- Seals a boat's lift-off hatch against spray and short immersion; opened several times a day.
- Below it: the upper edge of a metal collar, 3 mm thick, 310 x 244 mm inside with 28 mm corners.
- Above it: a flat metal frame, 326 x 260 mm outside, which stops 7 mm over that edge when latched.
- Inside it: a rim hanging from the frame, 306 x 240 mm outside. The hatch can shift 2 mm each way in the collar.
- Only two latches close the hatch, so the seal should push back with no more than about 0.35 N per mm of edge.
- Salt water, sun and frost.
- 30 a year, plus spares.

With so little closing force the seal has to be soft, and a narrow edge should sink into it. I use closed-cell EPDM sponge, which takes up no water and stands weather. It is laser-cut from flat sheet as one ring, so there is no joint to leak.

The sheet is 10 mm thick. Latched at 7 mm, the edge sinks in 3 mm, or 30 per cent, which leaves room for a frame or collar that isn't quite flat.

The ring is 10 mm wide, 306 x 240 mm inside and 326 x 260 outside. Its inner edge lies against the rim, which places it for gluing, and its outer edge is flush with the frame. When the hatch is centred, the collar's edge meets it 2 mm from the inside and 5 mm from the outside. A 2 mm shift still leaves the whole edge on sponge.

CAD program (CadQuery, mm):

```python
"""Hatch gasket."""

import cadquery as cq

HATCH_OPENING = (310, 244)
OPENING_R = 28
HATCH_GASKET_T = 10
HATCH_GASKET_LAP = (-2, 8)


def lid_blank(opening, t, more=0.0):
    return (
        cq.Workplane("XY")
        .rect(opening[0] + 2 * more, opening[1] + 2 * more)
        .extrude(t)
        .edges("|Z")
        .fillet(OPENING_R + more)
    )


opening = HATCH_OPENING
lap = HATCH_GASKET_LAP
t = HATCH_GASKET_T

result = lid_blank(opening, t, lap[1]).cut(lid_blank(opening, t, lap[0]))
```
